- This half closes a tracker's head round its pan servo and gives the tilting cradle its second bearing.
- Yearly need: 3,000.
- Datum: pan axis, x right, y to the rear, z up from the tower top, in mm. The joint with the left half is at x = 0.
- Left half: dowels 1.8 × 3 at y −23.75 and 13.05, z 16.5. Above them, at z 19.7, are pilot holes 6.5 deep for 2 × 12 tapping screws with 3.8 heads.
- Pan servo: case 12.2 wide, y −16.8 to 6.1, z 11.8 to 34.5; ears y −21.5 to 10.8, z 16 to 18.5.
- Cradle: a peg 4 across on the tilt axis, y −29.5, z 40, from x 13.3 to 18. It turns through 85° and must be free to slide endways.
- Load: about 20 N down on the peg, when a hand presses the cradle's right edge.

The peg needs a plain bearing, not a bought one: it turns slowly and seldom. An eye moulded into the ABS wall is enough. It is 4 mm long and 4.25 mm in bore, so 20 N over 4 × 4 mm is 1.3 MPa. The bore runs right through, which leaves the peg free endways.

The wall is 2 mm thick, with its inner face at x = 13.6, 0.3 mm from the cradle. It flares down to a half-box, 9 mm deep, that takes half the servo's case and ears. The box's top and underside lean 3° for the mould's shut-off.

For assembly, the dowel holes are 1.9 mm and have a lead-in, like the eye, so the part finds peg and dowels as it slides on. The screws bear on a seat 7 mm from the joint. A 12 mm screw then reaches 5 mm into the left half, short of the pilot's end.

The model, in CadQuery:

```python
"""Right cheek."""

import math
import cadquery as cq

TAP_HOLE = 2.2
DRAFT, SEAT_DRAFT, BLEND, LEAD_IN = 1.0, 0.5, 0.8, 0.3
PITCH = 2.54
SERVO_L, SERVO_W, SERVO_H = 22.9, 12.2, 30.0
SERVO_MID = (SERVO_L - SERVO_W) / 2
EAR_Z = 16.0
EAR_T = 2.5
EAR_SPAN = 32.2
HORN_T = 1.5
FOOT_T = 3.0
PAN_SERVO_Z = FOOT_T + HORN_T + SERVO_H
TILT_Y, TILT_Z = -29.5, 40.0
BOX_L, BOX_HALF, BOX_Z, BOX_TOP, BOX_PLAY = 42.5, 9.0, 14.2, 22.5, 0.1
BOX_DRAFT, BOX_KNEE = 3.0, 9.4  # the mould's halves shut on each other along the box's top and underside; the top meets the flare at the knee
BOX_CORE = 1.6
BOX_SCREWS = 36.8
BOX_SCREW_Z = 19.7
BOX_SEAT = 7.0
BOX_BORE = 4.1
DOWEL_D, DOWEL_L, DOWEL_Z, DOWEL_PLAY = 1.8, 3.0, 16.5, 0.1  # the left cheek locates the right one
FLARE_Z, FLARE_ANGLE, WALL = 20.0, 40.0, 2.0
RIGHT_WALL = 13.6
EYE_R, SHOULDER_Y, WINDOW_BAR = 5.0, -14.0, 4.8
PEG_D = 4.0
PEG_PLAY = 0.25
EYE_L = 4.0


def slope(degrees):
    return math.tan(math.radians(degrees))


def row(count, x=0.0, y=0.0, pitch=PITCH):
    return [(x + (k - (count - 1) / 2) * pitch, y) for k in range(count)]


BOX_HOLES = [(y, BOX_SCREW_Z) for y, _ in row(2, -SERVO_MID, pitch=BOX_SCREWS)]
DOWELS = [(y, DOWEL_Z) for y, _ in BOX_HOLES]


def cheek_inside(wall):
    """The cheek's inner side as (distance from the joint face, height), from the box's top to above the eye."""
    knee = BOX_TOP + BOX_KNEE * slope(BOX_DRAFT)
    return [(0, BOX_TOP), (BOX_KNEE, knee), (wall, knee + (wall - BOX_KNEE) * slope(FLARE_ANGLE)), (wall, TILT_Z + 2 * EYE_R)]


def across(distance):
    """The y-z plane at that distance to the right; an extrusion runs outward."""
    return cq.Workplane("YZ", origin=(distance, 0, 0))


def cones(distance, points, r1, r2, height):
    """Cones that run outward from the y-z plane at that distance."""
    return across(distance).pushPoints(points).eachpoint(lambda loc: cq.Solid.makeCone(r1, r2, height).moved(loc), True)


def servo_seat():
    """Half of the room for the pan servo's case and ears."""
    depth = SERVO_W / 2
    ease = 2 * (BOX_PLAY + depth * slope(SEAT_DRAFT))

    def pocket(z, length, height, deep, taper):
        return cq.Workplane("YZ").center(-SERVO_MID, z).rect(length, height).extrude(deep, taper=taper)

    return (
        pocket(BOX_TOP - EAR_T, SERVO_L + ease, EAR_Z, depth, SEAT_DRAFT)
        .union(pocket(PAN_SERVO_Z - EAR_Z - EAR_T / 2, EAR_SPAN + ease, EAR_T + ease - BOX_PLAY, depth, SEAT_DRAFT))
        .union(pocket(BOX_TOP - WALL, EAR_SPAN, BOX_CORE, depth, SEAT_DRAFT))  # cores out the box's ends
        .union(pocket(BOX_TOP - EAR_T, SERVO_L + ease + 2 * LEAD_IN, EAR_Z, 3 * LEAD_IN, 30))  # lead-in for the case
    )


def cheek(wall, window_top):
    """Half of the box round the pan servo, a flare, and a wall with a window that rises to the tilt axis."""
    front, rear, top, outer = -SERVO_MID - BOX_L / 2, -SERVO_MID + BOX_L / 2, TILT_Z + EYE_R, wall + WALL
    inside = cheek_inside(wall)
    section = [(0, BOX_Z), (BOX_HALF, BOX_Z + BOX_HALF * slope(BOX_DRAFT)), (BOX_HALF, FLARE_Z), (outer, FLARE_Z + (outer - BOX_HALF) * slope(FLARE_ANGLE)),
               (outer, inside[-1][1]), *inside[::-1]]
    heel, sill = BOX_TOP + 1, inside[2][1] + 1
    run = (rear - SHOULDER_Y) / (top - heel)
    brace = [(rear - (z - heel) * run - WINDOW_BAR * math.hypot(1, run), z) for z in (sill, window_top)]
    arm = (
        cq.Workplane("YZ")
        .moveTo(TILT_Y, TILT_Z - EYE_R)
        .lineTo(SHOULDER_Y, TILT_Z - EYE_R)
        .lineTo(SHOULDER_Y, top)
        .lineTo(TILT_Y, top)
        .threePointArc((TILT_Y - EYE_R, TILT_Z), (TILT_Y, TILT_Z - EYE_R))
        .close()
        .extrude(outer + 1, taper=SEAT_DRAFT)
    )
    bends = (
        cq.Sketch()
        .polygon([*section, section[0]])
        .vertices(cq.selectors.BoxSelector((1, 0, -1), (outer + 1, TILT_Z, 1)))
        .fillet(BLEND)
    )
    corner = (front + WINDOW_BAR, sill)
    window = (
        cq.Sketch()
        .polygon([corner, *brace, (front + WINDOW_BAR, window_top), corner])
        .vertices()
        .fillet(1.0)
    )
    return (
        cq.Workplane("YZ")
        .polyline([(front, BOX_Z - 1), (rear, BOX_Z - 1), (rear, heel), (SHOULDER_Y, top), (front, top)])
        .close()
        .extrude(outer + 1, taper=SEAT_DRAFT)
        .union(arm)
        .intersect(cq.Workplane("XZ").placeSketch(bends).extrude(BOX_L, both=True))
        .cut(across(wall).placeSketch(window).extrude(WALL))
        .cut(servo_seat())
    )


def cut_mouths(body):
    """In the right cheek: the holes for the dowels, and the lead-ins of these and of the eye."""
    r, depth, bore = (DOWEL_D + DOWEL_PLAY) / 2, DOWEL_L + 1, (PEG_D + PEG_PLAY) / 2
    return (
        body
        .cut(cones(0, DOWELS, r, r - depth * slope(SEAT_DRAFT), depth))
        .cut(cones(0, DOWELS, r + LEAD_IN, r - LEAD_IN, 2 * LEAD_IN))
        .cut(cones(RIGHT_WALL, [(TILT_Y, TILT_Z)], bore + LEAD_IN, bore, LEAD_IN))
    )


bore = (PEG_D + PEG_PLAY) / 2
right = (
    cheek(RIGHT_WALL, TILT_Z - 3)
    .union(cones(RIGHT_WALL, [(TILT_Y, TILT_Z)], EYE_R - 1, EYE_R - 1 - EYE_L * slope(DRAFT), EYE_L))
    .cut(cones(RIGHT_WALL, [(TILT_Y, TILT_Z)], bore, bore + EYE_L * slope(SEAT_DRAFT), EYE_L))
)
right = (
    cut_mouths(right)
    .cut(cones(0, BOX_HOLES, TAP_HOLE / 2, TAP_HOLE / 2 + BOX_SEAT * slope(SEAT_DRAFT), BOX_SEAT))
    .cut(cones(BOX_SEAT, BOX_HOLES, BOX_BORE / 2, BOX_BORE / 2 + BOX_HALF * slope(DRAFT), BOX_HALF))
)

result = right
```
